- A robot's connector box is welded from 3 mm steel sheet, and its open side measures 450 x 186 mm outside. This part stiffens that opening and gives the removable panel something to seal and fasten against.
- Panel: 3 mm sheet, 450 x 186 mm, on a 2 mm rubber gasket.
- What hangs behind the panel needs a clear 350 x 115 mm, central in the opening. Hands and a 160 x 60 mm circuit board must pass too.
- The closed box must reach IP54, also after the panel has been off many times.
- Nothing may stand out past the box's outline.
- Quantity: 600 a year.

A 3 mm sheet edge can neither seat a gasket nor hold a thread that is used often. A flat ring welded onto the opening's edge does both.

- It is laser-cut from 6 mm S235, which welds to the box, and is painted with it.
- The outline equals the panel's, 450 x 186 mm. The window is 416 x 154 mm, so the gasket gets a band 16 to 17 mm wide and the board passes easily.
- Twelve M5 threads run round the band, 108 mm apart along the long sides and 85 mm on the short ones, so the thin panel presses the gasket all round.
- In 6 mm of steel an M5 thread has more than seven turns, enough for repeated opening without nuts.
- The holes sit in the middle of the band, with gasket on both sides of each screw.

CAD program (build123d, mm):

```python
"""Box frame. The frame round the box's opening, without the gasket that lies on it."""

import math
from build123d import *

UP = Rot()
RIGHT = Rot(90, 0, 0)


def grid(xs, ys, at=UP):
    return [at * Pos(x, y) for x in xs for y in ys]


def on(frames, places, lift=0):
    """The places in each of the frames, lifted along their own z."""
    return [f * p * Pos(0, 0, lift) for f in (frames if isinstance(frames, list) else [frames]) for p in places]


BOX_W = 450
BOX_H = 180
BOX_T = 3
FRAME_T = 6
BOX_OPENING = (416, 154, 6)
FRAME_HOLES = grid((-216, -108, 0, 108, 216), (-85, 85)) + grid((-216, 216), (0,))


def outline(points, at=UP):
    """A sketch from corners (x, y) or (x, y, radius)."""
    with BuildSketch(Plane(at)) as sketch:
        turning = sum(p[0] * q[1] - q[0] * p[1] for p, q in zip(points, points[1:] + points[:1]))
        Polygon(*[p[:2] for p in points][::1 if turning > 0 else -1], align=None)
        for x, y, radius in (p for p in points if len(p) == 3):
            fillet(sketch.vertices().sort_by_distance((x, y, 0))[0], radius)
    return sketch.sketch


def rounded(w, h, radius, at=UP):
    with BuildSketch(Plane(at)) as sketch:
        if radius * 2 < min(w, h):
            RectangleRounded(w, h, radius)
        else:
            SlotOverall(max(w, h), min(w, h), rotation=90 * (h > w))
    return sketch.sketch


def spin(points, at=UP, mode=Mode.ADD):
    """Revolves a half section about z, at one place or several."""
    with BuildPart() as round_body:
        revolve(outline(points, RIGHT), Axis.Z)
    with Locations(*(at if isinstance(at, list) else [at])):
        add(round_body.part, mode=mode)


def boss(at, d, height, draft=0, mode=Mode.ADD):
    """A round that ends at the place, and widens by its draft toward its root."""
    spin([(0, 0), (d / 2, 0), (d / 2 + height * math.tan(math.radians(draft)), -height), (0, -height)], at, mode)


def drill(places, d, depth):
    boss(places, d, depth, mode=Mode.SUBTRACT)


PANEL_OUTLINE = (BOX_W, BOX_H + 2 * BOX_T, 2)
thickness = FRAME_T
hole = 5

with BuildPart() as frame:
    extrude(rounded(*PANEL_OUTLINE), thickness)
    extrude(rounded(*BOX_OPENING), thickness, mode=Mode.SUBTRACT)
    drill(on(UP, FRAME_HOLES, thickness), hole, thickness)

result = frame.part
```
